- Clamps the middle of a pump's diaphragm to the connecting rod and forms the moving floor of the air chamber. Air left above it at top centre limits the vacuum.
- Datum: the rod's top face, flat over 58 mm, with four blind M4 threads on a 22 mm square.
- Diaphragm: rubber 2 mm thick with a 42 mm hole, to be squeezed to 1.6 mm. It flexes at the clamped edge on every stroke.
- At top centre the chamber's flat roof, 60 mm across, is 6.0 mm above the datum. In its middle a valve screw with a 5.7 mm head reaches down to 4.0 mm; the backing plate that it holds, 10 mm square with rounded corners, reaches down to 5.6 mm.
- The rod is 78.4 mm long on a 2.5 mm crank, so the part rocks as it rises.
- Air at up to 4.4 bar.
- Quantity: 10,000 a year.

The plate should fill the chamber at top centre without touching it. Its top is 5.6 mm above the rod, which leaves 0.4 mm under the roof. Rocking uses some of that: the edge, 28.5 mm out, rises √(2.5² + 0.91²) − 2.5 = 0.16 mm above its top-centre height. Each further 0.1 mm of gap would add 0.28 cm³ of dead air.

A hub 42 mm across and 1.6 mm high stands on the rod. This metal stop sets the diaphragm's squeeze, however hard the screws are tightened. The screws pass through the hub, inside the clamped ring of rubber, and their countersunk heads lie flush.

A dish in the middle, 2.2 mm deep, clears the valve screw by about 0.6 mm. Its side slopes out to 16 mm across at the top, which clears the backing plate too. The lower edge is bevelled, so the diaphragm does not flex over a sharp corner.

It is die-cast in A380, which forms hub and dish in the tool. The top is then faced to height over the hub.

The part in CadQuery (millimetres):

```python
"""Retainer. z = 0 is the plate's underside, 1.6 mm above the rod's top face."""

import cadquery as cq

M3 = (3, 0.5, 2.5)
M4 = (4, 0.7, 3.3)
M5 = (5, 0.8, 4.2)
CLEAR = {M3: 3.4, M4: 4.5, M5: 5.5}
STOCK = 0.5
DISC_D = 60
RETAINER_T = 4
RETAINER_RIM = 1.7
RETAINER_PITCH = 22
RETAINER_HUB = 42
PINCHED = 1.6


def turned(*points):
    """The solid that an outline of (radius, z) sweeps round z."""
    return cq.Workplane("XZ").polyline(points).close().revolve(360, (0, 0), (0, 1))


def retainer_casting():
    """The hub seats on the rod and sets the diaphragm's squeeze; the dish clears the inlet reed's screw."""
    r, hub, top = DISC_D / 2, RETAINER_HUB / 2, RETAINER_T + STOCK
    return turned((0, -PINCHED), (hub - 0.3, -PINCHED), (hub, 0), (r - 1, 0), (r, 0.5), (r, RETAINER_RIM), (r - 1.8, top), (9, top), (4.5, 1.8), (0, 1.8))


top_face = cq.Workplane("XY", origin=(0, 0, RETAINER_T))

retainer = (
    retainer_casting()
    .cut(top_face.circle(DISC_D).extrude(2 * STOCK))
    .copyWorkplane(cq.Workplane("XY", origin=(0, 0, RETAINER_T)))
    .rarray(RETAINER_PITCH, RETAINER_PITCH, 2, 2)
    .cskHole(CLEAR[M4], 9, 90)
)

result = retainer
```
